Design the vessel of a closable 20 mm laboratory test tube. Datum: the plane of the mouth, on the axis.

- **Rack:** holes of 21 to 22 mm for standard 20 mm tubes, above a flat floor.
- **Closure:** a soft rubber cone, 16.8 mm across at its tip and 0.168 mm wider per mm above it. Seated, its tip lies 13 mm below the datum. The vessel must squeeze it by 0.9 mm on the diameter, 0.5 mm below the datum.
- **Load:** the cone presses outward with 59 to 109 N all round. Trapped air reaches 0.3 bar.
- **Contents:** 22 mL, with the surface 42 mm below the datum. They must be visible from all sides.
- **Height:** 150 mm at most.
- **Cleaning:** 15 mm brushes, autoclaving at 121 °C, and plunges from 95 to 20 °C water.
- **Safety:** the mouth may not cut gloves or rubber.
- **Quantity:** 500,000 a year.

Clarity after steam and brushing points to glass, and the 75 K plunge to borosilicate 3.3, which expands about a third as much as soda-lime.

The cone is 18.9 mm across at 0.5 mm below the mouth, so a 0.9 mm squeeze needs an 18 mm bore. With the rack's 20 mm outside, the wall is 1 mm. Air at 0.3 bar adds only 0.03 × 9 / 1 = 0.27 MPa of hoop stress; the cone's squeeze governs.

Drawn tubing gives both diameters without a seam. One end is closed and blown round on a flame lathe, and the tube is then annealed. The bottom has a 12 mm crown radius blending through 8 mm into the side, with the wall kept at 1 mm so that it heats evenly and has no sharp corner.

The mouth is melted to a half round of 0.5 mm radius, which spares gloves and rubber. A length of 132 mm puts 22 mL at 42 mm below the mouth.

The part in build123d (millimetres):

```python
"""Tube. Axis along z, the outside of the bottom at z = 0."""

from math import asin, degrees
from build123d import *

TUBE_D = 20
TUBE_LENGTH = 132
WALL = 1  # even in side and bottom
CROWN_R = 12  # the bottom is a little flatter than a hemisphere
KNUCKLE_R = 8  # blends the crown into the side
CROWN_ANGLE = degrees(asin((TUBE_D / 2 - KNUCKLE_R) / (CROWN_R - KNUCKLE_R)))
LIP_R = WALL / 2  # fire-polished mouth

with BuildPart() as tube:
    with BuildSketch(Plane.XZ):
        with BuildLine():
            crown = CenterArc((0, CROWN_R), CROWN_R, -90, CROWN_ANGLE)
            knuckle = JernArc(crown @ 1, crown % 1, KNUCKLE_R, 90 - CROWN_ANGLE)
            side = Line(knuckle @ 1, (TUBE_D / 2, TUBE_LENGTH - LIP_R))
            lip = JernArc(side @ 1, side % 1, LIP_R, 180)
            inner_crown = CenterArc((0, CROWN_R), CROWN_R - WALL, -90, CROWN_ANGLE)
            inner_knuckle = JernArc(inner_crown @ 1, inner_crown % 1, KNUCKLE_R - WALL, 90 - CROWN_ANGLE)
            Line(inner_knuckle @ 1, lip @ 1)
            Line(crown @ 0, inner_crown @ 0)
        make_face()
    revolve(axis=Axis.Z)

result = tube.part
```
